- Thumb button that releases a centrifuge rotor from its drive; it must be told from the knob round it at a glance.
- Datum: the button's underside at rest, z = 0.
- Slides in a 26 mm bore whose wall ends at z = 8. The bore's floor stops it after 8 mm of travel.
- The surrounding knob is dished, 40 mm across at z = 8, with its rim at z = 21.
- A steel pin, 5.94 mm across, hangs from the underside on the axis by an M4 spigot 8 mm long.
- A spring, 11 mm across, pushes up on the underside with 8 to 17 N; the thumb gives up to 30 N.
- Ethanol and steam at 121 °C.
- 600 a year.

A light, plain cylinder is enough for 30 N: aluminium 6061-T6, turned from bar and anodised green so that it stands out.

The diameter of 25.7 mm leaves 0.3 mm in the bore, and the bottom edge has a 0.5 mm chamfer. At 23 mm high the button stands 2 mm over the knob's rim, where the thumb finds it. Fully pressed it lies 6 mm below the rim, and the dish leaves the thumb room to follow. The top edge is rounded 1.5 mm for comfort.

The pin screws into a blind M4 hole, tapped 9.5 mm deep for the 8 mm spigot. The 11 mm drilling leaves the top unbroken. The flat underside takes both the spring and the stop.

CAD program (OpenSCAD, mm):

```openscad
// Button.

$fn = 96;

BUTTON_D = 26;
BUTTON_H = 23;
BUTTON_ROUND = 1.5;
BUTTON_PLAY = 0.3;
BUTTON_CHAMFER = 0.5;
SPIGOT_D = 4;
SPIGOT_PITCH = 0.7;
SPIGOT_TAP = 9.5;
SPIGOT_DRILL = 11;

eps = 0.01;

// A blind tapped hole, up from z = 0.
module tapped(d, pitch, tap_depth, drill_depth) {
    translate([0, 0, -eps]) {
        cylinder(d = d, h = tap_depth + eps);
        cylinder(d = d - pitch, h = drill_depth + eps);
    }
}

// A cylinder with a chamfered foot and a rounded top edge.
module body(r, h, round_r, chamfer) {
    rotate_extrude()
        polygon(concat(
            [[0, 0], [r - chamfer, 0], [r, chamfer]],
            [for (i = [0 : 24])
                let (a = 90 * i / 24)
                [r - round_r + round_r * cos(a), h - round_r + round_r * sin(a)]],
            [[0, h]]
        ));
}

difference() {
    body((BUTTON_D - BUTTON_PLAY) / 2, BUTTON_H, BUTTON_ROUND, BUTTON_CHAMFER);
    tapped(SPIGOT_D, SPIGOT_PITCH, SPIGOT_TAP, SPIGOT_DRILL);
}
```
